A bridge beam, 716 mm long between end plates, carries a screw-driving head on two rails 15 mm wide, 700 mm long and 72 mm apart. From the face that the rails are let 1 mm into, at mid-height, the carriage is 114 mm high, the front of its plate lies 37 mm ahead and that of its two ribs 49 mm; the bit is 147 mm ahead with its tip 340 mm below and pushes back with 42 N, under which the tip may lean 0.02 mm; a 57 mm square motor, 56 mm long, sits with its shaft 292 mm left of the middle at mid-height, facing forward, and its belt idler is 588 mm to the right; wiring to the head needs shelter, and the columns beyond the end plates reach from 42 mm ahead to 83 mm behind. On top lies a glide plate, held by four M4 screws 210 mm apart and 5 mm behind, and on it the head's cable chain, held by two M4 screws 13 mm apart, 290 mm left of the middle and 60 mm behind. The chain's cables leave the beam 322 mm left and 58 mm behind; leads to the screwdriver's supply pass the underside 340 mm left and 28 mm behind, and the home switch's lead comes to the front 345 mm left and 21 mm below mid-height. A cover behind the motor has four M3 screws, 88 x 74 mm apart. We build 300 a year in a workshop where loose screws fall about.

Twist decides the section, which turns about its shear centre, some 36 mm behind the web's front: 42 N at 183 mm is 7.7 N m. A closed box is needed, and its hollow can house the motor and wiring.

I extrude 6063-T6, 130 mm high and 127 mm deep. The web is 10 mm thick, the flanges 6 mm and the rear wall 5 mm. The closed part gives about 5.6 million mm⁴ in torsion, so the tip leans some 0.003 mm at mid-span. Left open at the back, it would lean about 0.2 mm.

The flanges run on 44 mm ahead of the web. They form a channel 118 mm high, which shelters the rails and clears the carriage by 2 mm above and below.

Behind the web are 68 mm of room. The motor's flange is sunk 6 mm into the web, so its shaft reaches further into the belt. A window of 76 x 62 mm in the rear wall gives access.

Rail grooves 1 mm deep and the drive's seats on the web's front are milled in one set-up, which keeps them parallel; the motor's pocket is cut from behind. Thick rear corners and the web take the end plates' M5 threads.

CAD program (FreeCAD, mm):

```python
"""Beam. x runs to the right, y up and z to the front, from the middle of the web's front face.

The directions are named for a frame with z up: here UP looks to the front, DOWN to the rear, BACK up and FRONT down.
"""

import math
import FreeCAD as App
import Part
from FreeCAD import Vector

PITCH = {4: 0.7, 5: 0.8}
CLEAR = {4: 4.5}
LEAD_IN = 0.5
UP, DOWN = Vector(0, 0, 1), Vector(0, 0, -1)
FRONT, BACK = Vector(0, -1, 0), Vector(0, 1, 0)
RIGHT, LEFT = Vector(1, 0, 0), Vector(-1, 0, 0)


def grid(xs, ys):
    return [(x, y) for x in xs for y in ys]


def pair(half, middle=0):
    return (middle - half, middle + half)


def row(count, pitch, middle=0):
    return [middle + (k - (count - 1) / 2) * pitch for k in range(count)]


def moved(points, x):
    return [(x + px, py) for px, py in points]


HG15_W, HG15_M = 15, 4  # HGR15 rail
RAIL_PITCH = 60
RAIL_END = 20
RAIL_SEAT = 1
X_RAIL_HOLES = 12
PLATE_T = 10
MOTOR_PILOT = 38.1
MOTOR_HOLES = grid(pair(23.57), pair(23.57))
MOTOR_WALL, MOTOR_POCKET = 4, 61  # the motor is sunk into the web, so that its shaft runs through nearly the whole belt
BRACKET_W = 24
BRACKET_SLOTS = grid([20], pair(6))
TENSION_X = 49
BLOCK_HOLES = grid([0], pair(7.5))
GROOVE_X = (-14, 58)
BRIDGE_W = 740  # between the columns
COLUMN_D = 125
COLUMN_FRONT = 465
BEAM_H, BEAM_FRONT, BEAM_END_T, BEAM_FLANGE, BEAM_REAR_WALL, BEAM_BOSS, WEB_Y = 130, 463, 12, 6, 5, 14, 507
BEAM_L = BRIDGE_W - 2 * BEAM_END_T
BEAM_LIP, BEAM_REAR = WEB_Y - BEAM_FRONT, WEB_Y - COLUMN_FRONT - COLUMN_D
BEAM_END_HOLES = grid(pair(30), [-PLATE_T / 2]) + grid(pair(57), [BEAM_REAR + 8])
X_RAILS = pair(36)
X_MOTOR_X = -292
X_IDLER_X = 296
WINDOW = (76, 62)
MOTOR_COVER_HOLES = grid(pair(44), pair(37))
CHAIN_Y = 567
CHAIN_Z = WEB_Y - CHAIN_Y
CHAIN_FIXED_X = -290
CHAIN_WAY_X = -322
CHAIN_HOLES = pair(6.5, CHAIN_Z)
GLIDE_HOLES = grid(row(4, 210), [-PLATE_T / 2])
SUPPLY_WAY, SENSOR_WAY = (-340, -28), (-345, -21)


def rounded(points, r):
    """A face with square corners at the points, each rounded by r."""
    arcs = []
    for k, p in enumerate(points):
        a = (points[k - 1] - p).normalize() * r
        b = (points[(k + 1) % len(points)] - p).normalize() * r
        arcs.append((p + a, p + (a + b) * (1 - math.sqrt(0.5)), p + b))
    edges = []
    for k, arc in enumerate(arcs):
        edges.append(Part.Arc(*arc).toShape())
        edges.append(Part.LineSegment(arc[2], arcs[(k + 1) % len(arcs)][0]).toShape())
    return Part.Face(Part.Wire(edges))


def pad(xs, ys, zs, r):
    """A block between the given faces, its upright corners rounded."""
    corners = [(xs[0], ys[0]), (xs[1], ys[0]), (xs[1], ys[1]), (xs[0], ys[1])]
    return rounded([Vector(x, y, zs[0]) for x, y in corners], r).extrude(Vector(0, 0, zs[1] - zs[0]))


def on(way, level, points):
    """Spots on the face that looks along way; points give the two other coordinates, in the order x, y, z."""
    axis = [round(abs(c)) for c in (way.x, way.y, way.z)].index(1)
    return [Vector(*p[:axis], level, *p[axis:]) for p in points]


def hole(way, level, points, d, depth, lead=0):
    """Tools for holes into the face that looks along way."""
    spots = on(way, level, points)
    tools = [Part.makeCylinder(d / 2, depth, s, way * -1) for s in spots]
    if lead:
        tools += [Part.makeCone(d / 2 + lead, d / 2, lead, s, way * -1) for s in spots]
    return tools


def tapped_blind(way, level, points, m, depth):
    return hole(way, level, points, m, depth) + hole(way, level, points, m - PITCH[m], depth + 2 * PITCH[m])


def rail_length(holes):
    return (holes - 1) * RAIL_PITCH + 2 * RAIL_END


def rail_seat(y, holes):
    """A groove that lines up the rail, 0.1 wider than it."""
    groove = pad(pair(rail_length(holes) / 2 + 4), pair(HG15_W / 2 + 0.05, y), (-RAIL_SEAT, 0), 3.5)
    return [groove] + hole(UP, -RAIL_SEAT, grid(row(holes, RAIL_PITCH), [y]), HG15_M, PLATE_T - RAIL_SEAT)


def drive_seat(motor_x, idler_x):
    """The motor's pocket, pilot and screws and, further along x, the idler's groove."""
    tools = [pad(pair(MOTOR_POCKET / 2, motor_x), pair(MOTOR_POCKET / 2), (-PLATE_T, -MOTOR_WALL), 8.5)]
    tools += hole(DOWN, -MOTOR_WALL, [(motor_x, 0)], MOTOR_PILOT + 0.1, MOTOR_WALL, LEAD_IN)
    tools += hole(UP, 0, moved(MOTOR_HOLES, motor_x), CLEAR[4], MOTOR_WALL)
    tools.append(pad([idler_x + x for x in GROOVE_X], pair(BRACKET_W / 2 + 0.1), (-RAIL_SEAT, 0), 3.5))
    tools += hole(UP, -RAIL_SEAT, moved(BRACKET_SLOTS, idler_x), 4, PLATE_T - RAIL_SEAT)
    tools += hole(UP, -RAIL_SEAT, moved(BLOCK_HOLES, idler_x + TENSION_X), 3, PLATE_T - RAIL_SEAT)
    return tools


def beam_profile():
    """Across x: a channel to the front for the guides, a closed room behind for the motor and the harness."""
    top, inside, boss, rear, lip = BEAM_H / 2, BEAM_H / 2 - BEAM_FLANGE, BEAM_H / 2 - BEAM_BOSS, BEAM_REAR + BEAM_REAR_WALL, BEAM_LIP
    channel = [(-top, BEAM_REAR), (top, BEAM_REAR), (top, lip), (inside, lip), (inside, 0), (-inside, 0), (-inside, lip), (-top, lip)]
    half = [(boss, rear), (boss, BEAM_REAR + BEAM_BOSS), (inside, BEAM_REAR + BEAM_BOSS), (inside, -PLATE_T)]
    room = half + [(-y, z) for y, z in half[::-1]]
    outer, inner = [
        rounded([Vector(-BEAM_L / 2, y, z) for y, z in points], 1).extrude(Vector(BEAM_L, 0, 0))
        for points in (channel, room)
    ]
    return outer.cut(inner)


beam = beam_profile()
for y in X_RAILS:
    beam = beam.cut(rail_seat(y, X_RAIL_HOLES))
beam = beam.cut(drive_seat(X_MOTOR_X, X_IDLER_X))

tools = hole(UP, 0, [SENSOR_WAY], 8, PLATE_T)
tools.append(pad(pair(WINDOW[0] / 2, X_MOTOR_X), pair(WINDOW[1] / 2), (BEAM_REAR, BEAM_REAR + BEAM_REAR_WALL), 6))
tools += hole(DOWN, BEAM_REAR, moved(MOTOR_COVER_HOLES, X_MOTOR_X), 3, BEAM_REAR_WALL)
for way, s in ((LEFT, -1), (RIGHT, 1)):
    tools += tapped_blind(way, s * BEAM_L / 2, BEAM_END_HOLES, 5, 15)
tools += tapped_blind(BACK, BEAM_H / 2, GLIDE_HOLES, 4, 9)
tools += hole(BACK, BEAM_H / 2, grid([CHAIN_FIXED_X], CHAIN_HOLES), 4, BEAM_FLANGE)
tools += hole(BACK, BEAM_H / 2, [(CHAIN_WAY_X, CHAIN_Z + 2)], 20, BEAM_FLANGE)
tools += hole(FRONT, -BEAM_H / 2, [SUPPLY_WAY], 20, BEAM_FLANGE)

result = beam.cut(tools).removeSplitter()
Part.show(result)
```
